A stamp's sliding cover must stay down when the user wants it to, and this part, one at each end, holds it there. It rocks 18° on two trunnions in the cover's end wall; their axis is the datum. They are 2.4 mm across, round outside and flat 0.5 mm behind the axis, each 1 mm long with 8.4 mm between them. The opening is 10.4 mm wide, from 6.9 mm below to 7.5 mm above. A lip 2.3 mm high stands on its sill, from 0.5 mm behind the axis to 0.9 mm in front of it, 5.3 mm wide at the back and 4.4 mm at the front. The base's end wall slides past 1.8 to 2.1 mm behind the axis. Its notches are 11.3 mm wide and 1.3 mm deep or more; when locked, their upper edge is 6.1 mm above the axis. The spring pulls with 6 N here, a finger pushes with 50 N. It must stay in either position. The yearly need is 1,000,000.

Snapping on, clicking and sliding call for a springy, slippery plastic, so it is moulded in acetal. It is 10 mm wide, which leaves 0.2 mm a side in the opening.

A clip with a 0.4 mm barb hooks behind the flat backs of the trunnions. The tooth at the top is 1.4 mm thick at its tip and swings more than 1 mm into the notch. The notch's edge bears on it behind the axis, so the spring's pull turns it further in and does not throw it out.

Two leaves, 7.6 mm long, hang from the clip's upper jaw and straddle the lip. They click over it, so the rocker stays where it is put and cannot fall in during stamping.

The face is curved and stands 1.3 mm further out at the top than at the bottom, so a finger can feel which end to push. Raised shut and open padlocks mark the two ends.

The part in FreeCAD (millimetres):

```python
"""Lock rocker. Stands unlocked, face toward +X. Its clip turns on the housing's trunnions; two leaves click it into either position."""

import math

import FreeCAD as App
import Part
from FreeCAD import Vector

DRAFT, PLAY = 0.5, 0.2
MARK_W = 0.45
ROOT_R = 0.4
RELIEF = 0.2
ROCKER_W = 10
ROCKER_FACE = [(2.1, -6.4), (2.4, 0.5), (3.4, 5.8)]
FINGER_W, FINGER_H, NICK_W, NICK_H = 8.4, 5.3, 2.6, 0.3
PADLOCK_W, PADLOCK_H, SHACKLE_W, SHUT_Z, OPEN_Z = 3, 1.5, 2.2, 3.3, -3.9
BACK_X, HEEL_X, TOOTH_Z, TOOTH_T, TOOTH_ROOT = -1.5, 0.9, 6.7, 1.4, (1.5, 4.2)
TRUNNION_D, TRUNNION_GAP = 2.4, 8.4
CLIP_H, BARB_X, BARB, LEAF_Z = 4.4, -0.6, 0.4, -5.6
LEAF = [(BACK_X, 2.2), (-0.1, 2.8), (0.3, 2.8), (0.3, 3.3), (BACK_X, 3.3)]  # plan of a detent leaf

low, high = ROCKER_FACE[0], ROCKER_FACE[-1]
seat = (TRUNNION_D + PLAY) / 2
slope = math.tan(math.radians(DRAFT))
face_arc = Part.Circle(*[Vector(x, 0, z) for x, z in ROCKER_FACE])
face_center, face_r = face_arc.Center, face_arc.Radius


def inset(points, distance):
    """Closed counterclockwise outline with each side moved inward, corners kept sharp."""
    corners = [Vector(x, y, 0) for x, y in points]
    moved = []
    for i, corner in enumerate(corners):
        before = (corner - corners[i - 1]).normalize()
        after = (corners[(i + 1) % len(corners)] - corner).normalize()
        p = corner + (after - before) * (distance / before.cross(after).z)
        moved.append((p.x, p.y))
    return moved + moved[:1]


def prism(edges, direction):
    """Solid swept from a closed chain of edges."""
    return Part.Face(Part.Wire(edges)).extrude(direction)


# raised finger marks
through = Vector(2 * high[0], 0, 0)
band = Part.makeBox(
    2 * high[0],
    ROCKER_W,
    high[1] - low[1] - 2 * MARK_W,
    Vector(0, -ROCKER_W / 2, low[1] + MARK_W),
)
marks = []
for z, end in ((low[1], -1), (high[1], 1)):
    ovals = []
    for half_w, half_h in (
        (FINGER_W / 2, FINGER_H),
        (FINGER_W / 2 - MARK_W, FINGER_H - MARK_W),
    ):
        ellipse = Part.Ellipse(
            Vector(0, 0, z + end * half_h), Vector(0, half_w, z), Vector(0, 0, z)
        )
        ovals.append(prism([ellipse.toShape()], through))
    marks.append(ovals[0].cut(ovals[1]).common(band))

outer, inner = SHACKLE_W / 2, SHACKLE_W / 2 - MARK_W
for z, swing in ((SHUT_Z, 0), (OPEN_Z, -SHACKLE_W / 2 - MARK_W)):  # a shut and an open padlock
    a, b = Vector(0, swing - outer, z), Vector(0, swing + outer, z)
    c, d = Vector(0, swing + inner, z), Vector(0, swing - inner, z)
    shackle = prism(
        [
            Part.Arc(a, Vector(0, swing, z + outer), b).toShape(),
            Part.LineSegment(b, c).toShape(),
            Part.Arc(c, Vector(0, swing, z + inner), d).toShape(),
            Part.LineSegment(d, a).toShape(),
        ],
        through,
    )
    padlock = Part.makeBox(
        2 * high[0], PADLOCK_W, PADLOCK_H, Vector(0, -PADLOCK_W / 2, z - PADLOCK_H)
    )
    marks.append(padlock.fuse(shackle))

ring_base = face_center - Vector(0, ROCKER_W / 2, 0)
ring = Part.makeCylinder(face_r + RELIEF, ROCKER_W, ring_base, Vector(0, 1, 0)).cut(
    Part.makeCylinder(face_r - RELIEF, ROCKER_W, ring_base, Vector(0, 1, 0))
)
marks = marks[0].multiFuse(marks[1:]).common(ring)

# half the rocker, drafted from the middle; its outline runs on past the hollow face
front_x = 2 * high[0] - BACK_X
outline = [
    (front_x, low[1]),
    (front_x, 2 * high[1] - TOOTH_Z),
    (BACK_X, TOOTH_Z),
    (BACK_X, TOOTH_Z - TOOTH_T),
    TOOTH_ROOT,
    (HEEL_X, CLIP_H / 2),
    (BACK_X, CLIP_H / 2),
    (BACK_X, -CLIP_H / 2),
    (HEEL_X, -CLIP_H),
    (HEEL_X, low[1]),
]


def side(distance, y):
    """Side view of the rocker, moved inward by the draft."""
    points = [Vector(x, y, z) for x, z in inset(outline, distance)]
    radii = {2: ROOT_R - distance, 4: 2 * ROOT_R + distance}  # tip and root of the tooth
    edges, last = [], points[0]
    for i in range(1, len(points)):
        corner = points[i]
        if i in radii:
            r = radii[i]
            before = (corner - points[i - 1]).normalize()
            after = (points[i + 1] - corner).normalize()
            half = before.getAngle(after) / 2
            start = corner - before * (r * math.tan(half))
            stop = corner + after * (r * math.tan(half))
            middle = corner + (after - before).normalize() * (r / math.cos(half) - r)
            edges.append(Part.LineSegment(last, start).toShape())
            edges.append(Part.Arc(start, middle, stop).toShape())
            last = stop
        else:
            edges.append(Part.LineSegment(last, corner).toShape())
            last = corner
    return Part.Wire(edges)


lean = ROCKER_W / 2 * slope
hollow = Part.makeCone(face_r, face_r + lean, ROCKER_W / 2, face_center, Vector(0, -1, 0))
rocker = Part.makeLoft([side(0, 0), side(lean, -ROCKER_W / 2)], True, True).cut(hollow)
rocker = rocker.fuse(rocker.mirror(Vector(0, 0, 0), Vector(0, 1, 0)))

# the clip, whose upper jaw hooks behind the trunnions
bottom, top = Vector(0, -ROCKER_W, -seat), Vector(0, -ROCKER_W, seat)
jaws = Part.makePolygon(
    [
        top,
        Vector(BARB_X, -ROCKER_W, seat + PLAY / 2),
        Vector(BARB_X, -ROCKER_W, TRUNNION_D / 2 - BARB),
        Vector(BACK_X, -ROCKER_W, seat),
        Vector(BACK_X, -ROCKER_W, -seat - PLAY),
        bottom,
    ]
)
clip = prism(
    [Part.Arc(bottom, Vector(seat, -ROCKER_W, 0), top).toShape()] + jaws.Edges,
    Vector(0, 2 * ROCKER_W, 0),
)
rocker = rocker.cut(clip)

# the lower jaw stays only at the trunnions
rocker = rocker.cut(
    Part.makeBox(
        CLIP_H, TRUNNION_GAP, -low[1], Vector(HEEL_X - CLIP_H, -TRUNNION_GAP / 2, low[1])
    )
)

# a leaf hangs from the upper jaw; its long flank throws the rocker open
leaf_h = CLIP_H / 2 - PLAY - LEAF_Z
leaf = Part.makeLoft(
    [
        Part.makePolygon([Vector(x, y, LEAF_Z) for x, y in inset(LEAF, 0)]),
        Part.makePolygon(
            [Vector(x, y, LEAF_Z + leaf_h) for x, y in inset(LEAF, -leaf_h * slope)]
        ),
    ],
    True,
    True,
)
rocker = rocker.fuse(leaf).fuse(leaf.mirror(Vector(0, 0, 0), Vector(0, 1, 0)))

# nick in the lower edge, which hides the gate
nick = prism(
    Part.makePolygon(
        [
            Vector(0, -NICK_W / 2, low[1]),
            Vector(0, NICK_W / 2, low[1]),
            Vector(0, NICK_W / 2 - NICK_H, low[1] + NICK_H),
            Vector(0, -NICK_W / 2 + NICK_H, low[1] + NICK_H),
            Vector(0, -NICK_W / 2, low[1]),
        ]
    ).Edges,
    Vector(high[0], 0, 0),
)
rocker = rocker.cut(nick).fuse(marks)

result = rocker
Part.show(result)
```
